The housing turns on a robot's elbow and carries four motors, 1,150 mm from the shoulder, so weight matters. Datum: elbow axis y; x along the forearm; z up.

- Gearbox from −y: body 274, flange 320 seated at y 75, 16 M10 on 298. The lower arm's rim ends at y 40; its stop post, from radius 200 outward, reaches y 125.
- Its motor from +y at y 108: pilot 114.3, four M12 on 200.
- Forearm at x 318, axis z 300: 20 M10 on 244; gear carrier, pilot 130, six M6 on 145.
- Three motors from −x at x 172, 96 from that axis at 45°, 135°, 225°: pilot 110, M8 on 145. Their greased gears, 84 and 116 across, lie inside.
- Stops: faces −13° and −227°, radius 200–230, y 45–125, 56 kN.
- Service plate, 96 × 160: (225, 120), y 209. Cable post: two M6, x −182, y 162, z 75.
- Zero gauge: 6 mm, radius 217, −118°.
- Torque 9 kN m peak. 1,000 yearly.

Every kilogram here costs the shoulder 9.81 × 1.15 = 11 N m, so I cast the housing in A356; iron would weigh about 2.7 times as much. Its inner shape, with gear room and cable room, needs sand cores.

Gearbox and motor share one axis and enter from opposite sides, into pilots milled in line. The forearm's face and the three motor faces lie across a box-shaped head, whose wall is 16 mm thick at the motors and 28 at the forearm. Aluminium threads are weak, so the gearbox's M10 holes are 28 mm deep and the forearm's 26.

The near face stops at y 44, which leaves 4 mm to the lower arm's rim. Where the head stands out from that face, the swinging load bends the corner to and fro, so a cast blend of 36 mm radius fills it. The stop lugs are cast on, 80 mm wide, to spread the blow. Round the gears the room is 216 mm across, with 100 mm pockets for the pinions.

The model, in build123d:

```python
"""Elbow housing."""

import math
from collections import namedtuple
from functools import cache
from build123d import *

CENTRE = [(0, 0)]
Facing = namedtuple("Facing", "name side level shape at cored", defaults=(CENTRE, 0))
Pocket = namedtuple("Pocket", "name side level depth shape at cored lead", defaults=(CENTRE, 0, 0))
Holes = namedtuple("Holes", "name side level depth d at kind through sink pitch frame", defaults=("drill", False, None, None, Location()))
Break = namedtuple("Break", "name side level shape at hollow", defaults=(CENTRE, False))  # a chamfer round a face, or round the mouth of a hollow in it
Spur = namedtuple("Spur", "module teeth start end thinned", defaults=(0.05,))  # each tooth is thinned by this share of its module
Pad = namedtuple("Pad", "length thickness")
Stop = namedtuple("Stop", "faces inner pad")  # the angles of two pads' faces about an axis, and the radius of their inner edge
Motor = namedtuple("Motor", "square circle screw pilot shaft reach flange stator body cap length")
Reducer = namedtuple("Reducer", "side body length output reach spigot flange near far case_screw case_at carrier_screw carrier_at posts sun bore")


def ring(d, angles, at=(0, 0)):
    """Points on a bolt circle, at these angles or so many evenly spaced."""
    angles = [360 * k / angles for k in range(angles)] if isinstance(angles, int) else angles
    return tuple((at[0] + d / 2 * math.cos(math.radians(a)), at[1] + d / 2 * math.sin(math.radians(a))) for a in angles)


def grid(us, vs):
    return tuple((u, v) for u in us for v in vs)


def moved(points, at=(0, 0), turn=0):
    c, s = math.cos(math.radians(turn)), math.sin(math.radians(turn))
    return tuple((at[0] + p[0] * c - p[1] * s, at[1] + p[0] * s + p[1] * c, *p[2:]) for p in points)


def rect(u0, u1, v0, v1, r=0):
    return ((u0 + r, v0 + r, r), (u1 - r, v0 + r, r), (u1 - r, v1 - r, r), (u0 + r, v1 - r, r))


def inset(outline, wall):
    return tuple((u, v, r - wall) for u, v, r in outline)


ELBOW_RISE = 300
ELBOW_RANGE = (-90, 86)
STOCK = 3
DRAFT = 1.5
EDGE_BREAK, CAST_EDGE = 0.5, 1.5  # edges that a hand meets: the chamfer on cut ones, the least radius on cast ones
RING_DEPTH = 1.6
RING_WIDTH = 2.7
PLUG_D = 10
PAD_WIDTH = 30
SHORT_PAD = Pad(80, 40)
STOP_LEAD = 1
GAUGE_PIN = 6
MAIN_MOTOR = Motor(square=180, circle=200, screw=12, pilot=114.3, shaft=35, reach=55, flange=18, stator=150, body=210, cap=104, length=245)
WRIST_MOTOR = Motor(square=130, circle=145, screw=8, pilot=110, shaft=24, reach=58, flange=12, stator=125, body=185, cap=90, length=222)
CORNERS = (45, 135, 225, 315)
LENS_ANGLES = (30, 150, 270)
LENS_BOLTS = tuple(p for a in LENS_ANGLES for p in moved(grid((76,), (-33, -11, 11, 33)) + grid((95,), (-11, 11)), turn=a))
ELBOW_REDUCER = Reducer("+Y", body=274, length=112, output=210, reach=4, spigot=110, flange=320, near=85, far=103,
                        case_screw=10, case_at=ring(298, 16), carrier_screw=12, carrier_at=LENS_BOLTS, posts=30, sun=52, bore=0)
MOTOR_FACE = 108
POST_SCREWS = grid((-18, 18), (0,))
ELBOW_POST = (-182, (162, 75))
ELBOW_SEAT = -28
ELBOW_STOP, ELBOW_STOP_LEVELS, ELBOW_LUG = Stop((-136, -100), 200, SHORT_PAD), (45, 125), ((160, 0, 0), (226, 4, 4), (219, 22, 10), (138, 90, 0))
ELBOW_PIN = ring(2 * ELBOW_STOP.inner + PAD_WIDTH + 4, [sum(ELBOW_STOP.faces) / 2])[0]
ELBOW_FACE, ELBOW_FAR, HEAD_BACK, HEAD_FRONT, HEAD_WALL = 44, 205, 172, 318, 16
ELBOW_RIM_D, ELBOW_OUTLINE = 346, ((0, 0, 177), (170, 150, 140), (272, 305, 36), (214, 305, 36), (148, 196, -30))
HEAD_SECTIONS = [(190, 274, 30), (225, 274, 48), (260, 274, 80), (296, 268, 128)]  # level, across, corner radius
HEAD_PLATE, HEAD_RING, HEAD_RIBS, HEAD_TOP = rect(-140, 140, -140, 140, 26), 272, (266, 296), 453
HEAD_BLEND, HEAD_BLEND_D, HEAD_BLEND_AT = 36, 18, (180, 170)  # rounds the corner where the head's back stands out from the near face
FOREARM_AXIS = (0, ELBOW_RISE)
ELBOW_LUGS = (ELBOW_STOP.faces[1] + ELBOW_RANGE[1] + STOP_LEAD, ELBOW_STOP.faces[0] + ELBOW_RANGE[0] - STOP_LEAD)
GAUGE_EAR = (ELBOW_STOP_LEVELS[1] + 6, ELBOW_STOP_LEVELS[1] + 26)
WHEELS = {"twist": Spur(2, 56, 191, 205), "bend": Spur(2, 56, 207, 221), "roll": Spur(2, 56, 223, 237)}
PINION_TEETH = 40
MOTOR_ANGLES = {"twist": 135, "bend": 225, "roll": 45}
WRIST_MOTOR_AT = {axis: ring(w.module * (w.teeth + PINION_TEETH), [MOTOR_ANGLES[axis]], FOREARM_AXIS)[0] for axis, w in WHEELS.items()}
GEAR_CARRIER_SCREWS = ring(145, 6)
SERVICE_AT, SERVICE_PLATE, SERVICE_WINDOW = (225, 120), ((0, -32, 48), (0, 32, 48)), ((0, -28, 34), (0, 28, 34))
SERVICE_SCREWS = ((0, -71), (0, 71), (-41, 0), (41, 0))
SERVICE_ENTRY = (163, 222)
SERVICE_ENTRY_D = 34
SERVICE_LEVEL, SERVICE_BOSS = ELBOW_FAR + 4, inset(SERVICE_PLATE, -1)
CORE_MARK, CORE_MARK_D = (205, 100), 70
FOREARM_SCREWS = ring(244, [a + 12 * k for a, n in ((0, 1), (90, 3), (180, 1), (270, 3)) for k in range(-n, n + 1)])


def pilot(name, side, level, depth, d, at=CENTRE, cored=0, sealed=True):
    """The bore for a spigot, with a step for an O-ring at its mouth."""
    bore = d + round(d / 6000, 2)  # milled, as the boring head ends at 100, and so given the mill's scatter as play
    if not sealed:
        return [Pocket(name, side, level, depth, bore, at, cored, 0.5)]
    return [Pocket(name, side, level - sign(side) * RING_DEPTH, depth - RING_DEPTH, bore, at, cored, 0.5), Pocket(f"{name} seal", side, level, RING_DEPTH, d + 2 * RING_WIDTH, at, cored)]


def grease_ports(name, side, level, depth, at):
    """Threads for plugs; in a thick wall a smaller way leads on from them."""
    if depth <= 27:
        return [Holes(name, side, level, depth, PLUG_D, at, "tap", True, pitch=1)]
    return [Holes(name, side, level, 14, PLUG_D, at, "tap", pitch=1), Holes(name, side, level, depth, 6 if depth < 80 else 8.5, at)]


def gauge_hole(side, level, at, depth=10, **more):
    return Holes("zero gauge", side, level, depth, GAUGE_PIN, at, "ream", **more)


def motor_bolts(motor, at=(0, 0)):
    return ring(motor.circle, CORNERS, at)


def way(side):
    return Vector(*(float(side[-1] == axis) for axis in "XYZ")) * (-1 if side[0] == "-" else 1)


def sign(side):
    return -1 if side[0] == "-" else 1


def spot(side, level, at=(0, 0)):
    return Vector({"X": (level, at[0], at[1]), "Y": (at[0], level, at[1]), "Z": (at[0], at[1], level)}[side[-1]])


def plane_at(side, level):
    """The sketch plane across that side's axis."""
    u, v = spot(side, 0, (1, 0)), spot(side, 0, (0, 1))
    return Plane(spot(side, level), u, u.cross(v))


def sketch(shape):
    """A circle of that diameter, or an outline of tangent lines and arcs."""
    with BuildSketch(mode=Mode.PRIVATE) as drawn:
        if isinstance(shape, (int, float)):
            Circle(shape / 2)
        else:
            runs = []
            for a, b in zip(shape, (*shape[1:], shape[0])):
                out = math.degrees(math.atan2(b[1] - a[1], b[0] - a[0]) - math.acos((a[2] - b[2]) / math.dist(a[:2], b[:2])))
                runs.append([Vector(ring(2 * c[2], [out], c)[0]) for c in (a, b)])
            with BuildLine():
                for (start, end), (following, _) in zip(runs, runs[1:] + runs[:1]):
                    Line(start, end)
                    if (following - end).length > 1e-6:
                        TangentArc(end, following, tangent=end - start)
            make_face()
    face = drawn.face()
    return face if face.normal_at().Z > 0 else -face


def slab(side, start, end, shape, at=CENTRE, edge=0, foot=0, draft=0):
    """A sketch extruded from one level to another at each place; edge rounds its far end and foot its near end."""
    with BuildPart(mode=Mode.PRIVATE) as part:
        face, along = plane_at(side, start) * sketch(shape), spot(side, end - start).normalized()
        extrude(face if face.normal_at().dot(along) > 0 else -face, abs(end - start), taper=draft)
        for radius, k in ((edge, -1), (foot, 0)):
            if radius:
                fillet(part.faces().sort_by(Axis((0, 0, 0), along))[k].edges(), radius)
    return [Pos(spot(side, 0, p)) * part.solid() for p in at]


def spun(side, contour, at=CENTRE):
    """A closed contour (diameter, level, and a corner radius if any) revolved about that side's axis at each place."""
    with BuildPart(mode=Mode.PRIVATE) as part:
        axis, radial = spot(side, 1), spot(side, 0, (0, -1))
        with BuildSketch(Plane((0, 0, 0), radial, radial.cross(axis))) as section:
            with BuildLine():
                Polyline([(p[0] / 2, p[1]) for p, q in zip(contour, [*contour[1:], contour[0]]) if p[:2] != q[:2]], close=True)
            make_face()
            for d, level, radius in (p for p in contour if len(p) > 2):
                fillet(section.vertices().sort_by_distance((d / 2, level, 0))[0], radius)
        revolve(axis=Axis((0, 0, 0), axis))
    return [Pos(spot(side, 0, p)) * part.solid() for p in at]


def cut(solids):
    add(solids, mode=Mode.SUBTRACT)


def burr(edge):
    """What a chamfer takes off that edge, at each of its places."""
    under, out = edge.level - sign(edge.side) * 2 * EDGE_BREAK, (-2 if edge.hollow else 2) * EDGE_BREAK
    if not isinstance(edge.shape, tuple):
        return spun(edge.side, [(edge.shape - out, edge.level), (edge.shape + out, edge.level), (edge.shape + out, under)], edge.at)
    square = slab(edge.side, under, edge.level, edge.shape)[0]
    with BuildPart(mode=Mode.PRIVATE) as broken:
        add(square)
        chamfer(broken.faces().sort_by(Axis((0, 0, 0), way(edge.side)))[-1].edges(), EDGE_BREAK)
    return [Pos(spot(edge.side, 0, p)) * (square - broken.solid()) for p in edge.at]


def machine(features):
    """Cuts faces, pockets, holes and chamfers, in the order given."""
    for f in features:
        down = lambda depth: f.level - sign(f.side) * depth
        if isinstance(f, Facing):
            cut(slab(f.side, f.level, down(-STOCK - 1), f.shape, f.at))
        elif isinstance(f, Holes):
            mouth = [(f.sink[0], f.level), (f.sink[0], down(f.sink[1])), (f.d, down(f.sink[1]))] if f.sink else [(f.d, f.level)]
            cut([f.frame * hole for hole in spun(f.side, [(0, f.level), *mouth, (f.d, down(f.depth)), (0, down(f.depth))], f.at)])
        elif isinstance(f, Break):
            cut(burr(f))
        elif isinstance(f, Pocket) and f.lead:
            cut(spun(f.side, [(0, f.level), (f.shape + 2 * f.lead, f.level), (f.shape, down(f.lead)), (f.shape, down(f.depth)), (0, down(f.depth))], f.at))
        else:
            cut(slab(f.side, f.level, down(f.depth), f.shape, f.at))


def lug(outline, face, back):
    """A stop lug with its face at that angle; its back lies anticlockwise (1) or clockwise (-1) of it."""
    return moved([(u, back * v, r) for u, v, r in outline[::back]], turn=face)


ELBOW_FLANGE_SEAT = ELBOW_SEAT + ELBOW_REDUCER.far
HEAD_PLUGS, HEAD_SIDE = ((272, 385), (272, 215)), -136  # grease ports on the near side
ELBOW_PADS, ELBOW_PLUGS = grid((222, 266), (258, 298)), ring(212, 4)
WRIST_MOTOR_BOLTS = sorted((p for at in WRIST_MOTOR_AT.values() for p in motor_bolts(WRIST_MOTOR, at)), key=lambda p: math.dist(p, FOREARM_AXIS))
ELBOW_CUTS = [
    Facing("rim", "-Y", ELBOW_FACE, 352, cored=316), Break("rim", "-Y", ELBOW_FACE, ELBOW_RIM_D),
    Pocket("reducer flange seat", "-Y", ELBOW_FACE, ELBOW_FLANGE_SEAT - ELBOW_FACE, ELBOW_REDUCER.flange + 4, cored=266, lead=1),
    *pilot("reducer pilot", "-Y", ELBOW_FLANGE_SEAT, 10, ELBOW_REDUCER.body, cored=266),
    Holes("reducer screws", "-Y", ELBOW_FLANGE_SEAT, 28, 10, ELBOW_REDUCER.case_at, "tap"),
    *grease_ports("grease ports", "-Y", HEAD_SIDE, 76, HEAD_PLUGS),
    *grease_ports("grease vent", "+Z", ELBOW_RISE + HEAD_SECTIONS[1][1] / 2, 32, [(222, 0)]),
    Pocket("elbow motor face", "+Y", MOTOR_FACE + STOCK, STOCK, rect(-92, 92, -92, 92, 14), cored=106),
    *pilot("elbow motor pilot", "+Y", MOTOR_FACE, 8, MAIN_MOTOR.pilot, cored=106),
    Holes("elbow motor screws", "+Y", MOTOR_FACE, 20, 12, motor_bolts(MAIN_MOTOR), "tap", True),
    Pocket("service plate seat", "+Y", SERVICE_LEVEL + STOCK, STOCK, inset(SERVICE_PLATE, -3), [SERVICE_AT]),
    Break("service plate seat", "+Y", SERVICE_LEVEL, SERVICE_BOSS, [SERVICE_AT]),
    Holes("service plate", "+Y", SERVICE_LEVEL, 11, 5, moved(SERVICE_SCREWS, SERVICE_AT), "tap"),
    Holes("accessories", "+Y", SERVICE_LEVEL, 16, 8, ELBOW_PADS, "tap"),
    gauge_hole("+Y", GAUGE_EAR[1], [ELBOW_PIN], GAUGE_EAR[1] - GAUGE_EAR[0], through=True),
    *grease_ports("reducer grease ports", "+Y", MOTOR_FACE + STOCK, 23, ELBOW_PLUGS),
    Facing("forearm face", "+X", HEAD_FRONT, HEAD_RING + 2, [FOREARM_AXIS], 122), Break("forearm face", "+X", HEAD_FRONT, HEAD_RING, [FOREARM_AXIS]),
    *pilot("gear carrier bore", "+X", HEAD_FRONT, 29, 130, [FOREARM_AXIS], 122),
    Holes("forearm screws", "+X", HEAD_FRONT, 26, 10, moved(FOREARM_SCREWS, FOREARM_AXIS), "tap"),
    Holes("gear carrier screws", "+X", HEAD_FRONT, 16, 6, moved(GEAR_CARRIER_SCREWS, FOREARM_AXIS), "tap"),
    Pocket("wrist motor faces", "-X", HEAD_BACK - STOCK, STOCK, rect(-67, 67, -67, 67, 12), list(WRIST_MOTOR_AT.values()), 102),
    *pilot("wrist motor pilots", "-X", HEAD_BACK, 8, WRIST_MOTOR.pilot, list(WRIST_MOTOR_AT.values()), 102),
    Holes("outer wrist motor screws", "-X", HEAD_BACK, 18, 8, WRIST_MOTOR_BOLTS[3:], "tap"),
    Holes("inner wrist motor screws", "-X", HEAD_BACK, HEAD_WALL, 8, WRIST_MOTOR_BOLTS[:3], "tap", True),
    Holes("harness post", "-X", ELBOW_POST[0], 14, 6, moved(POST_SCREWS, ELBOW_POST[1]), "tap")]


@cache
def elbow_room():
    with BuildPart() as room:
        add(slab("Y", ELBOW_FACE + 18, ELBOW_FAR - HEAD_WALL, inset(ELBOW_OUTLINE, HEAD_WALL), edge=12, foot=8, draft=DRAFT))
        cut(slab("Y", 0, 220, 338))
        cut(slab("X", 150, 330, rect(0, 146, 156, 460, 40)))
        cut(slab("Y", ELBOW_FAR - 24, ELBOW_FAR, 22, ELBOW_PADS))
        add(slab("Y", 170, ELBOW_FAR + 10, SERVICE_WINDOW, [SERVICE_AT]))
        add(slab("X", 160, 215, SERVICE_ENTRY_D, [SERVICE_ENTRY]))
        add(spun("X", [(0, HEAD_BACK + HEAD_WALL), (216, HEAD_BACK + HEAD_WALL), (216, 290, 10), (122, 290), (122, 330), (0, 330)], [FOREARM_AXIS]))
        add(slab("X", HEAD_BACK + HEAD_WALL, 272, 100, ring(2 * math.dist(FOREARM_AXIS, WRIST_MOTOR_AT["roll"]), CORNERS, FOREARM_AXIS), edge=24))
        add(slab("X", HEAD_BACK - 10, HEAD_BACK + HEAD_WALL + 1, 102, WRIST_MOTOR_AT.values()))
    return room.part


def head_blend():
    """A hollow-flanked cone on the near face, cut back to that face's outline."""
    foot, across = ELBOW_FACE + 2.5, HEAD_BLEND_D + 2 * HEAD_BLEND + 2
    with BuildPart(mode=Mode.PRIVATE) as cone:
        add(spun("Y", [(0, foot + 4), (across, foot + 4), (across, foot), (HEAD_BLEND_D, foot, HEAD_BLEND), (HEAD_BLEND_D, 0), (0, 0)], [HEAD_BLEND_AT]))
        add(slab("Y", 0, ELBOW_FAR, inset(ELBOW_OUTLINE, 1)), mode=Mode.INTERSECT)
    return cone.part


@cache
def elbow_casting():
    with BuildPart() as housing:
        for level, across, radius in HEAD_SECTIONS:
            with BuildSketch(plane_at("X", level)):
                with Locations(FOREARM_AXIS):
                    RectangleRounded(across, across, radius)
        loft()
        add(slab("X", HEAD_BACK - STOCK, 196, HEAD_PLATE, [FOREARM_AXIS], edge=5, foot=CAST_EDGE))
        add(slab("X", 280, HEAD_FRONT + STOCK, HEAD_RING, [FOREARM_AXIS]))
        for level in HEAD_RIBS:
            add(slab("Z", 380, HEAD_TOP, rect(level - 8, level + 8, -78, 78, 6), edge=3))
        add(slab("Y", -90, HEAD_SIDE, 32, HEAD_PLUGS, edge=3))
        add(slab("Y", ELBOW_FACE + 2, ELBOW_FAR, ELBOW_OUTLINE, edge=18, foot=3, draft=DRAFT))
        add(head_blend())
        add(slab("Y", ELBOW_FACE - STOCK, ELBOW_FACE + 10, ELBOW_RIM_D))
        add(slab("Y", ELBOW_FAR - 15, SERVICE_LEVEL + STOCK, SERVICE_BOSS, [SERVICE_AT]))
        for face, back in zip(ELBOW_LUGS, (1, -1)):
            add(slab("Y", *ELBOW_STOP_LEVELS, lug(ELBOW_LUG, face, back), edge=CAST_EDGE, foot=CAST_EDGE))
        add(slab("Y", *GAUGE_EAR, ((0.76 * ELBOW_PIN[0], 0.76 * ELBOW_PIN[1], 22), (*ELBOW_PIN, 12)), edge=CAST_EDGE, foot=CAST_EDGE))
        add(slab("X", -130, ELBOW_POST[0], rect(-32, 32, -16, 16, 6), [ELBOW_POST[1]]))
        add(slab("Y", ELBOW_FAR - 10, SERVICE_LEVEL, ((0, 0, 11), (0, ELBOW_PADS[1][1] - ELBOW_PADS[0][1], 11)), ELBOW_PADS[::2], edge=2))
        cut(slab("Y", ELBOW_FACE, ELBOW_FACE + 4, CORE_MARK_D, [CORE_MARK]))
        cut(elbow_room())
        cut(spun("Y", [(0, 30), (316, 30), (316, ELBOW_FLANGE_SEAT - STOCK), (266, ELBOW_FLANGE_SEAT - STOCK), (266, 88), (106, 88), (106, MOTOR_FACE + STOCK),
                       (296, MOTOR_FACE + STOCK, 8), (304, 220), (0, 220)]))
    return housing.part


with BuildPart() as housing:
    add(elbow_casting())
    machine(ELBOW_CUTS)

result = housing.part
```
